Three equal small gears work in a walking toy: one on the motor's shaft and two on crank shafts. Each meshes with a nylon wheel of 24 teeth, module 1, profile shifted inwards by 0.3 module, 3.8 mm wide, 16 mm away, and passes on up to 0.06 N m in both directions at about 75 rpm. The shafts are cross axles, 4.8 mm over arms 1.85 mm thick. On the crank shafts a collar stands 3.9 mm below the teeth's middle plane and a cam 3.9 mm above it, and the gear keeps the two apart. A fixed nylon plate with round eyes of 6.3 mm, from 2.3 to 3.5 mm above that plane (to 3.9 mm on the motor's shaft), is there to steady the gear. 150,000 a year.

The 16 mm centres leave 8 teeth beside a 24-tooth wheel. So few teeth are undercut at the root; shifting their profile outwards by 0.3 module lessens that. At 0.06 / 0.004 = 15 N they see 15 / (3.8 x 1 x 0.25) = 16 MPa, which acetal bears easily, and acetal runs well on nylon without oil.

A hub of 6.1 mm, the same as the tooth root, runs through the gear. It is 7.8 mm long to fill the space between collar and cam. Its upper end turns in the 6.3 mm eye, so the shaft is held close to the teeth.

The cross hole grips the axle by 0.04 mm and has flared mouths. Between its tips and the tooth root about 0.7 mm of plastic is left, and less at the mouths. The gate sits in a shallow well in the hub's end, because a pip standing proud would upset the stack.

The part in CadQuery (millimetres):

```python
"""Pinion."""

from math import acos, cos, pi, radians, sin, sqrt, tan
import cadquery as cq

PITCH = 8
STUD_EDGE = 0.2
AXLE_D, AXLE_ARM, AXLE_LEAD = 4.8, 1.85, 0.3
CROSS_LEAD = 0.3  # across: an axle's end narrows by twice this, and the mouth of its hole widens by this
GRIP = 0.04  # of a push fit: twice the sum of the 0.01 to which a brick maker holds each face
THIN = 3.9
LAYER = PITCH / 2  # thin pieces stack at this pitch
PLAY = LAYER - THIN
PRESSURE_ANGLE, BACKLASH = 20, 0.1  # backlash: modules off each tooth
PINION = dict(module=1, count=8, shift=0.3, tip_d=10)
GEAR_FACE, GEAR_LENGTH = 3.8, PITCH - 2 * PLAY
PINION_HUB_D = 6.1  # also the root circle of the teeth
GATE_WELL_D, GATE_WELL_H, GATE_WELL_X = 1, 0.2, 1.6  # sinks the gate's pip under the end of a pinion's hub


def cross(less, z):
    """Section of a LEGO Technic axle; less GRIP, the hole that holds it."""
    r, h = (AXLE_D - less) / 2, (AXLE_ARM - less) / 2
    x = sqrt(r**2 - h**2)
    return (
        cq.Workplane("XY", origin=(0, 0, z))
        .moveTo(x, -h)
        .threePointArc((r, 0), (x, h))
        .lineTo(h, h)
        .lineTo(h, x)
        .threePointArc((0, r), (-h, x))
        .lineTo(-h, h)
        .lineTo(-x, h)
        .threePointArc((-r, 0), (-x, -h))
        .lineTo(-h, -h)
        .lineTo(-h, -x)
        .threePointArc((0, -r), (h, -x))
        .lineTo(h, -h)
        .close()
        .val()
    )


def cross_hole(length):
    """What is cut away to grip an axle, centred on z = 0, with a flared mouth at each end."""
    end = length / 2
    ends = ((-end, CROSS_LEAD), (AXLE_LEAD - end, 0), (end - AXLE_LEAD, 0), (end, CROSS_LEAD))
    sections = [cross(GRIP - wider, z) for z, wider in ends]
    return cq.Workplane(obj=cq.Solid.makeLoft(sections, True))


def tooth(module, count, shift, tip_d):
    """A tooth of an involute spur gear, on +X, from the gear's axis out."""
    pressure = radians(PRESSURE_ANGLE)
    pitch_r = module * count / 2
    base_r = pitch_r * cos(pressure)
    thickness = module * (pi / 2 + 2 * shift * tan(pressure) - BACKLASH)

    def flank(radius, side):
        roll = acos(min(1, base_r / radius))
        half = thickness / (2 * pitch_r) + tan(pressure) - pressure - tan(roll) + roll
        return radius * cos(half), side * radius * sin(half)

    tip_r = tip_d / 2
    middle_r = (base_r + tip_r) / 2
    return (
        cq.Workplane("XY")
        .moveTo(0, 0)
        .lineTo(*flank(base_r, -1))
        .threePointArc(flank(middle_r, -1), flank(tip_r, -1))
        .threePointArc((tip_r, 0), flank(tip_r, 1))
        .threePointArc(flank(middle_r, 1), flank(base_r, 1))
        .close()
        .extrude(GEAR_FACE / 2, both=True)
    )


part = (
    cq.Workplane("XY")
    .cylinder(GEAR_LENGTH, PINION_HUB_D / 2)
    .edges("%CIRCLE")
    .chamfer(STUD_EDGE)
)

gear_tooth = tooth(**PINION)
for i in range(PINION["count"]):
    part = part.union(gear_tooth.rotate((0, 0, 0), (0, 0, 1), i * 360 / PINION["count"]))

gate_well = (
    cq.Workplane("XY", origin=(GATE_WELL_X, GATE_WELL_X, GEAR_LENGTH / 2))
    .circle(GATE_WELL_D / 2)
    .extrude(-GATE_WELL_H)
)

result = part.cut(cross_hole(GEAR_LENGTH)).cut(gate_well)
```
